Needed: 2,000 covers a year to close the front bearing of a flange motor, hold its shaft seal and load a spring. The datum is the cover's seat on the iron shield, outward positive, in mm.

- Shield: bearing bore 110 H7 with a 0.5 chamfer; four M5 threads, 13 deep, on radius 62; recess 222 across
- The customer's machine face lies at +12; nothing may touch it.
- Bearing: outer ring's face at -8. A wave spring, 93 to 109 across, presses on it with 400 N when 4 high.
- Retaining ring on the shaft: up to radius 31, as far forward as -6
- Shaft: 49.95, turning at up to 7,500 rpm; hardened from +9 to -6
- Shaft seal: 72 outside, 8 wide
- Splashing coolant outside, IP65

The spring sets the inner end: a spigot reaching to -4 leaves exactly 4 mm to the bearing, and so 400 N. The spigot is 109.92 mm across, a slip fit that centres the seal on the bearing's own bore.

The seal sits in a 72 mm bore behind a 2 mm lip, so it can't work outward, and its lips run on the hardened part of the shaft. The 53 mm hole clears the shaft by 1.5 mm all round.

The front face stands at +9, 3 mm short of the machine. Countersunk screws keep their heads below it. An O-ring groove in the seat, 1.15 mm deep for a 1.5 mm cord, lies inside the screw circle, so the screw holes need no seals. The ring is stretched onto the groove's inner wall and stays there during fitting.

All of this is round, so the cover is turned from a slice of mild steel bar and zinc plated.

The model, in build123d:

```python
"""Bearing cover."""

import math
from build123d import *

Z_FRONT_BEARING = -20  # its front face, measured from the machine's face, as COVER_FACE is
LEAD_IN = 1  # chamfer on seats and spigots
WIDE_SLIP = 0.08
CLEARANCE = {3: 3.4, 4: 4.5, 5: 5.5, 6: 6.6, 10: 11}
COUNTERSINK = {5: 11.4, 6: 13.6}
RECESS_DEPTH = 12
COVER_D, COVER_FACE, COVER_HOLE_D = 138, -3, 53
COVER_SCREW_R = 62
COVER_SCREWS = (45, 135, 225, 315)
COVER_GROOVE_D, COVER_GROOVE_W, COVER_GROOVE_DEPTH = 113.5, 2, 1.15  # O-ring 110 x 1.5, stretched onto the inner wall
SEAL_OD = 72
SEAL_LIP_T = 2
WAVE_H = 4
FRONT_BEARING = dict(bore=50, outside=110, width=27, ball=19.05, balls=8)  # 6310-Z/C3: 40,000 h under 3 kN at 1,500 rpm
DOWN = (Align.CENTER, Align.CENTER, Align.MAX)


def polar(r, degrees):
    return r * math.cos(math.radians(degrees)), r * math.sin(math.radians(degrees))


def around(r, angles, z=0, from_below=False):
    """Places on a circle about z; from below, their z points down."""
    return [Location((*polar(r, a), z), (180 * from_below, 0, 0)) for a in angles]


def outline(points, plane=Plane.XY):
    """A face from corners (x, y) or (x, y, corner radius)."""
    with BuildSketch() as sketch:
        Polygon(*[p[:2] for p in points], align=None)
        for x, y, radius in (p for p in points if len(p) == 3):
            fillet(sketch.vertices().sort_by_distance((x, y, 0))[0], radius)
    return plane * sketch.sketch


def turned(points):
    """The half section (radius, z) of a round piece."""
    return outline(points, Plane.XZ)


def hole(d, depth):
    Cylinder(d / 2, depth, align=DOWN, mode=Mode.SUBTRACT)


def countersunk_hole(d, depth):
    hole(CLEARANCE[d], depth)
    Cone(CLEARANCE[d] / 2, COUNTERSINK[d] / 2, (COUNTERSINK[d] - CLEARANCE[d]) / 2, align=DOWN, mode=Mode.SUBTRACT)


def bearing_cover_profile():
    """From the bore for the shaft round the front to the bore for the seal; z = 0 seats on the shield."""
    face, tip, spigot = RECESS_DEPTH + COVER_FACE, RECESS_DEPTH + Z_FRONT_BEARING + WAVE_H, (FRONT_BEARING["outside"] - WIDE_SLIP) / 2
    front = [(COVER_HOLE_D / 2, face), (COVER_D / 2 - LEAD_IN / 2, face), (COVER_D / 2, face - LEAD_IN / 2)]
    back = [(COVER_D / 2, 0), (spigot, 0), (spigot, tip + LEAD_IN / 2), (spigot - LEAD_IN / 2, tip)]
    bore = [(SEAL_OD / 2 + LEAD_IN / 2, tip), (SEAL_OD / 2, tip + 1.5 * LEAD_IN), (SEAL_OD / 2, face - SEAL_LIP_T), (COVER_HOLE_D / 2, face - SEAL_LIP_T)]
    return front, back, bore


front, back, bore = bearing_cover_profile()
section = turned([*front, *back, *bore])
with BuildPart() as cover:
    revolve(section, Axis.Z)
    with BuildSketch():
        Circle((COVER_GROOVE_D + COVER_GROOVE_W) / 2)
        Circle((COVER_GROOVE_D - COVER_GROOVE_W) / 2, mode=Mode.SUBTRACT)
    extrude(amount=COVER_GROOVE_DEPTH, mode=Mode.SUBTRACT)
    with Locations(*around(COVER_SCREW_R, COVER_SCREWS, front[0][1])):
        countersunk_hole(5, front[0][1])

result = cover.part
```
